- Purpose: fills the height between a robot's flat base and a low swivel castor.
- Base underside: 60 mm above the floor. The castor's top plate has to sit at 50 mm.
- Castor plate: 60 x 48, corner radius 5, with four M5 screws on 48 x 36. They pass up through it into threads in the base.
- Load: up to 540 N straight down, if a whole 50 kg parcel stands over one castor, plus side knocks from 5 mm floor steps.
- The castor must not settle or work loose over time.
- Dusty hall floor; 600 a year.

The two heights fix the thickness at 10 mm. What remains open is the material and how much of it to keep.

A rubber or plastic pad could creep under the screws and let them slacken. I use 10 mm 6061 plate, laser-cut and drilled in a jig, then tumbled and anodised. At 600 a year that needs no mould or die.

The outline follows the castor's plate, so the whole rim of that plate is supported and nothing sticks out to catch dirt. Four 5.5 holes pass the M5 screws. A window of 22 x 34 with 8 mm corners takes about 19 g out of the middle. Some 2,070 mm² of bearing face remain, so 540 N presses with only 0.26 MPa.

The pad is the same both ways up and either way round, so it can't be fitted wrongly.

CAD program (build123d, mm):

```python
"""Castor pad. Its underside is at z = 0, which lies 50 mm above the floor."""

from functools import cache
from build123d import *

CASTOR_H = 50
CASTOR_PLATE = (48, 60)
CASTOR_HOLES = (36, 48)
PAD_WINDOW = (22, 34)
BASE_Z = 60
CLEAR = {3: 3.4, 4: 4.5, 5: 5.5, 6: 6.6, 8: 9}


@cache
def make_castor_pad():
    with BuildPart() as pad:
        with BuildSketch():
            RectangleRounded(*CASTOR_PLATE, 5)
            RectangleRounded(*PAD_WINDOW, 8, mode=Mode.SUBTRACT)
        extrude(amount=BASE_Z - CASTOR_H)
        with GridLocations(*CASTOR_HOLES, 2, 2):
            Hole(CLEAR[5] / 2)
    return pad.part


result = make_castor_pad()
```
